Design the middle section of a steering servo's body; it joins two covers and cools the motor. 20,000 a year, dusty and splashed.

Datum: body centre, z up from the base, output end at −x.
- Covers meet it at z = 3 and 23.8. Outline 41.8 × 20.6 mm, the lower 0.2 smaller all round. M2 screws at (±18.25, ±8.1), both ends.
- Motor: 17 mm diameter, x = 9, z = 1.5 to 21.5, losing 2 W.
- Gear deck: oval of R9.15 about x = −10.75 and 10.4, standing at z = 20.3. M1.6 screws at (−18.15, 0) and (0.8, ±7.4). The lower cover's lip has the same oval, up to z = 6.8.
- Circuit board: R9.1 about x = −10.75, ending at x = 0.2, top at z = 7.8. Solder joints at (−1.55, ±3.5) rise under 1.5.
- Potentiometer under the deck at x = −10.75, reaching y = ±8.4.
- Lead: passage 6 × 3.1 at the −x end, from z = 3.

Motor seat and sensor bay both run straight through, so one hollow extrusion in 6063-T6 forms them, and milling from each end adds the rebates and finishes the seat. Aluminium spreads the 2 W over the whole outside.

- The seat is 17.1 mm, leaving 0.05 a side for thermal compound. Extrusion holds such a hole only to about ±0.2, so the die leaves it at 16.5 and it is bored to size in one clamping with the upper rebate.
- Beside the bay the wall is 1.7 mm. Five sawn grooves, 1.3 mm wide, add cooling surface; they are 0.8 deep there and leave 0.9.
- Oval rebates of R9.25 locate deck, board and lower lip with 0.1 to 0.15 a side.
- The web between bay and motor is 1.25 mm at its thinnest. Its foot is cut back 1.5 above the board to clear the solder joints.
- A rib in the bay carries the deck's end screw.
- The upper M2 threads run out into the top groove; the lower ones are blind, 4 deep.
- The faces that meet the covers are on the long sides only 0.75 mm wide above and 0.55 below; bare, they wouldn't keep out splashes and fine dust. So both joints get a thin bead of polyurethane sealant at assembly, laid along the rebate's lead-in, inside the M2 screws, and below also across the lead's grommet; not silicone, whose vapour leaves silica on the motor's brushes. The screws are tightened while the bead is wet, so that the faces still meet; to open the servo again, it has to be cut.

On each long side a plain patch, 0.4 deep, interrupts the grooves beside the motor.

The model, in FreeCAD:

```python
"""Middle case."""

import math
import FreeCAD as App
import Part
from FreeCAD import Vector

LENGTH, WIDTH, CORNER_R = 41.8, 20.6, 2.2
SCREW_X, SCREW_Y = 18.25, WIDTH / 2 - CORNER_R  # the case screws stand at the centres of the corners
CORNERS = [(sx * SCREW_X, sy * SCREW_Y) for sx in (-1, 1) for sy in (-1, 1)]
BASE_TOP, SEAM = 3.0, 23.8  # the joints between the three sections of the case
SCREW_D = 2.0
LEAD_IN = 0.3
# gears: module, teeth
PINION_1, WHEEL_2 = (0.3, 11), (0.3, 49)
PINION_3, OUTPUT_WHEEL = (0.5, 10), (0.5, 33)
AXIS_B = 0.0  # gears 1 and 3
AXIS_A = AXIS_B - PINION_3[0] * (PINION_3[1] + OUTPUT_WHEEL[1]) / 2  # the output
AXIS_C = AXIS_B + PINION_1[0] * (PINION_1[1] + WHEEL_2[1]) / 2  # the motor and gear 2
MOTOR_SCREW_D = 1.6
DECK_SOLE = 20.3
REBATE_R = 9.25
REBATE_END = 10.4
DECK_SCREW_X = 0.8
DECK_SCREW_Y = 7.4
DECK_SCREWS = [(AXIS_A - DECK_SCREW_Y, 0), (DECK_SCREW_X, -DECK_SCREW_Y), (DECK_SCREW_X, DECK_SCREW_Y)]
GROOVES, GROOVE_BOTTOM, GROOVE_WIDTH, GROOVE_PITCH = 5, 8.5, 1.3, 2.4
GROOVE_FLOOR_R, GROOVE_MOTOR_R, SAW_D = 9.5, 10.8, 16.0
PATCH_FROM, PATCH_TO, PATCH_BOTTOM, PATCH_TOP, PATCH_DEPTH, PATCH_CUTTER_D = 5.0, 14.4, 6.2, 20.7, 0.4, 6.0
BAND_TOP, BAND_DEPTH = GROOVE_BOTTOM - GROOVE_PITCH + GROOVE_WIDTH, 0.2  # the case steps in under its lowest fin
BAY_R, BAY_END, BAY_CORNER_R, SCREW_RIB_R, MOTOR_SEAT_D, DECK_THREAD = 8.6, -0.8, 1.0, 1.5, 17.1, 3.2
TOP_THREAD, BASE_THREAD = 4.4, 4.0  # the upper threads run out into the top groove, the lower ones are blind
SOLDER_ROOM, SOLDER_ROOM_WIDTH, SOLDER_ROOM_END_D = 1.5, 15.0, 10.0  # above the board, at the foot of the web between bay and motor
BOARD_Z = 7.0
BOARD_THICK = 0.8
NOTCH_WIDTH = 6.0
NOTCH_HEIGHT = 3.1


def line(a, b):
    return Part.LineSegment(a, b).toShape()


def arc(a, b, c):
    return Part.Arc(a, b, c).toShape()


def prism(face, height):
    return face.extrude(Vector(0, 0, height))


def plan(z, inset=0.0):
    """The body's outline: straight sides, bowed ends and round corners about the case screws."""
    bow = LENGTH / 2 - CORNER_R - SCREW_X
    a, b = Vector(-SCREW_X, -SCREW_Y, z), Vector(SCREW_X, -SCREW_Y, z)
    c, d = Vector(SCREW_X, SCREW_Y, z), Vector(-SCREW_X, SCREW_Y, z)
    outline = Part.Wire([
        line(a, b),
        arc(b, Vector(SCREW_X + bow, 0, z), c),
        line(c, d),
        arc(d, Vector(-SCREW_X - bow, 0, z), a),
    ])
    return Part.Face(outline).makeOffset2D(CORNER_R - inset)


def slot(a, b, radius):
    """A slot with round ends about the points a and b."""
    along = (b - a).normalize() * radius
    side = Vector(-along.y, along.x, 0)
    return Part.Face(Part.Wire([
        line(a - side, b - side),
        arc(b - side, b + along, b + side),
        line(b + side, a + side),
        arc(a + side, a - along, a - side),
    ]))


def oval(radius, z):
    """An oval from the output axis to the motor end."""
    return slot(Vector(AXIS_A, 0, z), Vector(REBATE_END, 0, z), radius)


def polar(radius, angle, x=0.0, z=0.0):
    return Vector(x + radius * math.cos(angle), radius * math.sin(angle), z)


def case_section():
    """The extrusion: a bay for board and potentiometer, with a rib for one of the deck's screws, and a round seat for the motor, here at its bored size."""
    height = SEAM - BASE_TOP
    rib_x = DECK_SCREWS[0][0]
    bay = prism(oval(BAY_R, BASE_TOP), height)
    bay = bay.cut(Part.makeBox(LENGTH, WIDTH, height, Vector(BAY_END, -WIDTH / 2, BASE_TOP)))
    rib = slot(Vector(rib_x - 2 * SCREW_RIB_R, 0, BASE_TOP), Vector(rib_x, 0, BASE_TOP), SCREW_RIB_R)
    bay = bay.cut(prism(rib, height))
    bay = bay.makeFillet(BAY_CORNER_R, [
        e for e in bay.Edges
        if e.BoundBox.ZLength > height / 2 and abs(e.CenterOfMass.x - BAY_END) < 0.01
    ])
    bay = bay.makeFillet(BAY_CORNER_R / 2, [
        e for e in bay.Edges
        if e.BoundBox.ZLength > height / 2 and e.CenterOfMass.x < rib_x - SCREW_RIB_R / 2
    ])
    seat = Part.makeCylinder(MOTOR_SEAT_D / 2, height, Vector(AXIS_C, 0, BASE_TOP))
    return prism(plan(BASE_TOP), height).cut(bay).cut(seat)


def run_out(cutter_d, depth):
    """How far a round cutter's arc runs along the side until it has reached that depth."""
    return math.sqrt(cutter_d * depth - depth**2)


def saw_ends():
    """Where the slitting saw stops, so that the grooves run out at the patch: its x on the long sides, and its angle round the motor."""
    x, y = PATCH_TO - AXIS_C, WIDTH / 2
    reach, centre = math.hypot(x, y), GROOVE_MOTOR_R + SAW_D / 2
    angle = math.atan2(y, x) - math.acos((centre**2 + reach**2 - SAW_D**2 / 4) / (2 * centre * reach))
    return PATCH_FROM + 0.4 - run_out(SAW_D, WIDTH / 2 - GROOVE_FLOOR_R), angle


def groove_outlines(z):
    """What the saw sweeps: once round the bay, and once round the motor end."""
    x, angle = saw_ends()
    r = SAW_D / 2
    inner, bay, outer = GROOVE_FLOOR_R, GROOVE_FLOOR_R + r, GROOVE_FLOOR_R + SAW_D
    round_bay = Part.Wire([
        arc(Vector(AXIS_A, outer, z), Vector(AXIS_A - outer, 0, z), Vector(AXIS_A, -outer, z)),
        line(Vector(AXIS_A, -outer, z), Vector(x, -outer, z)),
        arc(Vector(x, -outer, z), Vector(x + r, -bay, z), Vector(x, -inner, z)),
        line(Vector(x, -inner, z), Vector(AXIS_A, -inner, z)),
        arc(Vector(AXIS_A, -inner, z), Vector(AXIS_A - inner, 0, z), Vector(AXIS_A, inner, z)),
        line(Vector(AXIS_A, inner, z), Vector(x, inner, z)),
        arc(Vector(x, inner, z), Vector(x + r, bay, z), Vector(x, outer, z)),
        line(Vector(x, outer, z), Vector(AXIS_A, outer, z)),
    ])
    inner, motor, outer = GROOVE_MOTOR_R, GROOVE_MOTOR_R + r, GROOVE_MOTOR_R + SAW_D
    inner_1, inner_2 = polar(inner, -angle, AXIS_C, z), polar(inner, angle, AXIS_C, z)
    outer_1, outer_2 = polar(outer, -angle, AXIS_C, z), polar(outer, angle, AXIS_C, z)
    end_1 = polar(motor, -angle, AXIS_C, z) + polar(r, -angle - math.pi / 2)
    end_2 = polar(motor, angle, AXIS_C, z) + polar(r, angle + math.pi / 2)
    round_motor = Part.Wire([
        arc(outer_1, polar(outer, 0, AXIS_C, z), outer_2),
        arc(outer_2, end_2, inner_2),
        arc(inner_2, polar(inner, 0, AXIS_C, z), inner_1),
        arc(inner_1, end_1, outer_1),
    ])
    return [Part.Face(round_bay), Part.Face(round_motor)]


case = case_section()

# rebates for the deck above, and for board and bottom cover below; the covers' sealant is laid along their lead-ins
for bottom, top in ((DECK_SOLE, SEAM), (BASE_TOP, BOARD_Z + BOARD_THICK)):
    case = case.cut(prism(oval(REBATE_R, bottom), top - bottom))
rims = [
    e for e in case.Edges
    if min(abs(e.CenterOfMass.z - BASE_TOP), abs(e.CenterOfMass.z - SEAM)) < 0.01
    and abs(e.CenterOfMass.x) < SCREW_X
    and abs(e.CenterOfMass.y) < REBATE_R + LEAD_IN
]
case = case.makeChamfer(LEAD_IN, rims)

# the web is cut back from the board, clear of the motor wires' solder joints
y = (SOLDER_ROOM_WIDTH - SOLDER_ROOM_END_D) / 2
z = BOARD_Z + BOARD_THICK
case = case.cut(prism(slot(Vector(BAY_END, -y, z), Vector(BAY_END, y, z), SOLDER_ROOM_END_D / 2), SOLDER_ROOM))

# the lead-in of the motor's seat, and M1.6 threads for the deck
case = case.cut(Part.makeCone(MOTOR_SEAT_D / 2, MOTOR_SEAT_D / 2 + LEAD_IN, LEAD_IN, Vector(AXIS_C, 0, DECK_SOLE - LEAD_IN)))
for x, y in DECK_SCREWS:
    case = case.cut(Part.makeCylinder(MOTOR_SCREW_D / 2, DECK_THREAD, Vector(x, y, DECK_SOLE - DECK_THREAD)))

# the band under the fins
band = prism(plan(BASE_TOP, -BAND_DEPTH), BAND_TOP - BASE_TOP)
band = band.cut(prism(plan(BASE_TOP, BAND_DEPTH), BAND_TOP - BASE_TOP))
case = case.cut(band)

# the lead's notch
case = case.cut(Part.makeBox(4, NOTCH_WIDTH, NOTCH_HEIGHT, Vector(-LENGTH / 2 - 2, -NOTCH_WIDTH / 2, BASE_TOP)))

# M2 threads for both covers
for z, depth in ((BASE_TOP, BASE_THREAD), (SEAM - TOP_THREAD, TOP_THREAD)):
    for x, y in CORNERS:
        case = case.cut(Part.makeCylinder(SCREW_D / 2, depth, Vector(x, y, z)))

# cooling fins
for k in range(GROOVES):
    for outline in groove_outlines(GROOVE_BOTTOM + k * GROOVE_PITCH):
        case = case.cut(prism(outline, GROOVE_WIDTH))

# the sunk patch beside the motor
end = run_out(PATCH_CUTTER_D, PATCH_DEPTH)
for side in (-1, 1):
    y = side * (WIDTH / 2 - PATCH_DEPTH + PATCH_CUTTER_D / 2)
    patch = slot(Vector(PATCH_FROM + end, y, PATCH_BOTTOM), Vector(PATCH_TO - end, y, PATCH_BOTTOM), PATCH_CUTTER_D / 2)
    case = case.cut(prism(patch, PATCH_TOP - PATCH_BOTTOM))

result = case.removeSplitter()
Part.show(result)
```
